Motors sent by parcel need their ground shaft end and key kept clean, unmarked and together until the customer pulls the protection off by hand. The shaft is 14 mm in diameter and its tip is 30 mm in front of the mounting face; from 6 to 4.8 mm in front of the face it grows to 15 mm. A key 5 mm wide runs 20 mm back from the tip, and its top is 9 mm from the axis. An oil seal of 25 mm diameter sits round the shaft's root, in a fixed boss of 36 mm diameter that ends 2.9 mm in front of the face. The protection must not scratch the shaft or fall off in transit. It is thrown away after use; 100,000 a year.

Something used once must be cheap, soft and quick to fit, so this is a single LDPE moulding with 1 mm walls that pushes on without a fastener.

The inside tapers by 1.4° a side. It starts at 15 mm and ends about 0.25 mm smaller than the shaft's tip, so the cap slides on freely at first and then grips the tip, while its mouth is slightly tight on the shaft's 15 mm root. The same taper lets it leave the mould's core.

A ridge along one side makes room for the key. It is 6.3 mm wide inside at the mouth and narrows to the key's 5 mm at the tip, so the cap cannot turn on the shaft and the key cannot drop out.

The cap is 27.5 mm long. Its 26 mm collar stands 0.7 mm clear of the boss, shades the oil seal from dirt, and gives a fingernail an edge to pull on. The boss is wider than the collar, so a fingertip does not get behind it; the bead faces the tip and only stiffens the edge.

CAD program (CadQuery, mm):

```python
"""Shipping cap.

The origin is on the shaft's axis at the collar's open end, 3.6 mm in front of the mounting face.
Z points to the shaft's tip, and Y to the key.
"""

import math

import cadquery as cq

CAP_L = 27.5
CAP_D = 17
CAP_WALL = 1
CAP_DRAFT = 1.4
CAP_RIDGE_W, CAP_RIDGE_H, CAP_COLLAR_D, CAP_BEAD_H = 8.3, 11.6, 26, 0.5
CAP_PIP_D, CAP_PIP_H = 1.4, 0.15  # what is left of the gate


def half_section(points):
    """A profile of (radius, z) to revolve about Z."""
    return cq.Workplane("XZ").polyline(points).close()


def cap_section(inset):
    radius = CAP_D / 2 - inset
    x, top = CAP_RIDGE_W / 2 - inset, CAP_RIDGE_H - inset
    corner = 1.8 - inset / 2
    y = math.sqrt(radius**2 - x**2)  # where the ridge meets the round
    return (
        cq.Workplane("XY")
        .moveTo(x, y)
        .lineTo(x, top - corner)
        .tangentArcPoint((x - corner, top), relative=False)
        .lineTo(corner - x, top)
        .tangentArcPoint((-x, top - corner), relative=False)
        .lineTo(-x, y)
        .threePointArc((0, -radius), (x, y))
        .close()
    )


def cap_room():
    room = cap_section(CAP_WALL).extrude(CAP_L - CAP_WALL, taper=CAP_DRAFT)
    return room.faces(">Z").edges().fillet(0.3)


cap = cap_section(0).extrude(CAP_L, taper=CAP_DRAFT)
cap = cap.faces(">Z").edges().fillet(0.6)

rim, lip = CAP_COLLAR_D / 2, CAP_WALL + CAP_BEAD_H
collar = half_section(
    [(0, 0), (rim, 0), (rim - 0.1, lip - 0.2), (rim - 0.3, lip), (rim - 0.8, lip), (rim - 1.1, CAP_WALL), (0, CAP_WALL)]
).revolve(360, (0, 0, 0), (0, 1, 0))
pip = cq.Workplane("XY", origin=(0, 0, CAP_L)).circle(CAP_PIP_D / 2).extrude(CAP_PIP_H)

result = cap.union(collar).cut(cap_room()).union(pip)
```
